A delivery robot keeps its electronics in a folded tray of 3 mm 5052 aluminium, and this part closes the tray's rear end against rain and salted slush. Measured from the tray's centre plane and underside, the side walls' outer faces lie at ±105 mm, the lower bends have an outside radius of 6, and flanges turn outward at the top, 158 up and flat only beyond ±108; a foam seal crosses this part's top edge level with them. It carries a 147 x 39 mm cable gland inside, centred 128 up, with a 112 x 24 passage and M5 screws at ±65; a 130 g contactor inside, on M4 screws on the centre line 36 and 80 up; and an M12 vent at +87, 128 up. We need 100 a year.

The joint with the tray has to be watertight all round, so I weld it and use the tray's own sheet, 3 mm 5052, which melts evenly with its neighbour. The plate is laser-cut flat and anodised together with the tray.

Its lower corners have the 6 mm radius of the tray's bends, so the weld has no gap to bridge. At the top the flanges are still curving at ±105 and would leave a dip under the foam. Two ears therefore carry the top edge out to ±115, past the start of the flat at ±108.

The gland's frame overlaps its passage by 7.5 mm above and below and by 17.5 mm at each end. Its screws go into self-clinching nuts, whose 6.4 mm holes are drilled in a jig. The contactor gets two 4.5 mm clearance holes, because its own case is tapped and the screws come from outside. These screws pierce the wall, so they go in with sealant under their heads. The gland's pierce it too, but their heads lie inside, on its frame, so thread locker seals them in their nuts. The vent has a plain 12.3 mm hole and a nut behind.

The model, in FreeCAD:

```python
"""Rear bulkhead. z is the height above the floor, so the tray's underside lies at z = 67; x runs from the tray's centre plane to the robot's left, and the outer face looks toward +y."""

import FreeCAD as App
import Part
from FreeCAD import Vector

SIDES = (1, -1)
CLEAR = {3: 3.4, 4: 4.5, 5: 5.5, 8: 9}  # clearance holes by thread
CLINCH = {4: (5.4, 7.9), 5: (6.4, 8.7)}  # self-clinching nuts: hole and body
SHEET = 3
TRAY_HALF = 105
TRAY_Y = (-215, 195)
TRAY_Z = (67, 227)
SEAL_GAP = 2
TRAY_TOP = TRAY_Z[1] - SEAL_GAP
BULKHEAD_EAR = 10
VENT_AT = (87, 195)
ENTRY_HOLE = (112, 24)
ENTRY_Z = 195
ENTRY_SCREW_X = 65
CONTACTOR_AT = (0, 125)
SWITCHGEAR_SCREWS = [(0, -22), (0, 22)]
Y = Vector(0, 1, 0)
FAR = 700


def holes(shape, spots, way, d, depth):
    return shape.cut([Part.makeCylinder(d / 2, depth, Vector(*spot), way) for spot in spots])


def rectangle(x, y, r=0):
    return [(x[0], y[0], r), (x[1], y[0], r), (x[1], y[1], r), (x[0], y[1], r)]


def centred(wide, long, r=0, middle=(0, 0)):
    u, v = middle
    return rectangle((u - wide / 2, u + wide / 2), (v - long / 2, v + long / 2), r)


def both_sides(corners):
    """An outline from its right half."""
    return corners + [(-c[0], *c[1:]) for c in reversed(corners) if c[0]]


def prism(corners, span=(-FAR, FAR)):
    """The outline (x, z, radius) extruded along y, from one end of span to the other."""
    points = [Vector(u, span[0], v) for u, v, _ in corners]
    solid = Part.Face(Part.makePolygon(points + points[:1])).extrude(Y * (span[1] - span[0]))
    for u, v, radius in corners:
        if radius:
            middle = Vector(u, (span[0] + span[1]) / 2, v)
            edges = [e for e in solid.Edges if e.CenterOfMass.distanceToPoint(middle) < 0.01]
            solid = solid.makeFillet(radius, edges)
    return solid


def moved(spots, by):
    return [(u + by[0], v + by[1]) for u, v in spots]


CONTACTOR_HOLES = moved(SWITCHGEAR_SCREWS, CONTACTOR_AT)
ENTRY_SCREWS = [(s * ENTRY_SCREW_X, 0) for s in SIDES]


def end_wall(y):
    """A plate that is welded watertight all round the tray's end."""
    ear = TRAY_HALF + BULKHEAD_EAR
    wall = prism(both_sides([(TRAY_HALF, TRAY_Z[0], 2 * SHEET), (TRAY_HALF, TRAY_TOP - 2 * BULKHEAD_EAR, 3), (ear, TRAY_TOP - BULKHEAD_EAR, 3), (ear, TRAY_TOP, 1)]), (y, y + SHEET))
    wall = wall.cut(prism(centred(*ENTRY_HOLE, 2, (0, ENTRY_Z))))
    return holes(wall, [(x, y, ENTRY_Z) for x, _ in ENTRY_SCREWS], Y, CLINCH[5][0], SHEET)


bulkhead = end_wall(TRAY_Y[1] - SHEET)
for spots, d in ((CONTACTOR_HOLES, CLEAR[4]), ([VENT_AT], 12.3)):
    bulkhead = holes(bulkhead, [(x, TRAY_Y[1], z) for x, z in spots], -Y, d, SHEET)

result = bulkhead
Part.show(result)
```
